- Joins the moving stem of a vacuum interrupter to a flexible copper link. It carries 630 A, and 20 kA for 4 s.
- Datum: the stem's axis and top face.
- The stem is 22 mm in diameter with flats 17 mm across, and has an M10 thread on its axis.
- On top of the palm sits a 30 mm washer, which takes a contact spring of about 1,420 N.
- The link's solid end, 40 mm wide and 20 mm long, lies on the upper side from 18 to 38 mm behind the axis.
- In front, a lever's cross pin comes within 16.9 mm of the axis. The lever's cheeks, 34 mm apart inside, reach to 11.6 mm in front of the axis.
- It moves 6.5 mm up and down with the stem.
- 6,000 a year, indoors.

This is a flat plate because both joints lie in parallel planes: the stem below, the link above. It is laser-cut from 8 mm copper. Behind the stem it is 40 mm wide to match the link, so the section is 320 mm² and carries 2.0 A/mm².

The front has to fit between the lever's cheeks and behind its pin. A round end of 16 mm radius still covers the 30 mm washer and leaves 0.9 mm to the pin. The plate then widens to full width over 10 mm, behind the cheeks.

An 11 mm hole clears the M10 stud. Around it the stem's end face, less its edge chamfer, offers about 218 mm², or 2.9 A/mm². The spring's seat and the stud press this joint together.

The rear 20 mm stays flat for brazing the link, which starts 3 mm behind the washer's edge. Silver plating protects the bolted face.

The part in FreeCAD (millimetres):

```python
"""Stem palm."""

import FreeCAD as App
import Part
from FreeCAD import Vector

CLEAR = {4: 4.5, 5: 5.5, 6: 6.6, 8: 9, 10: 11, 12: 13.5}
BOTTLE_X = -404
BAR_W = 40
BRAID_T = 8
LAP_X = (-386, -366)

r = 16
bore = CLEAR[10]
reach = LAP_X[1] - BOTTLE_X

corners = [
    Vector(0, -15, 0),
    Vector(10, -BAR_W / 2, 0),
    Vector(reach, -BAR_W / 2, 0),
    Vector(reach, BAR_W / 2, 0),
    Vector(10, BAR_W / 2, 0),
    Vector(0, 15, 0),
]
outline = Part.Face(Part.makePolygon(corners + corners[:1]))

plate = Part.makeCylinder(r, BRAID_T)
plate = plate.fuse(outline.extrude(Vector(0, 0, BRAID_T)))
plate = plate.cut(Part.makeCylinder(bore / 2, BRAID_T))

result = plate.removeSplitter()
Part.show(result)
```
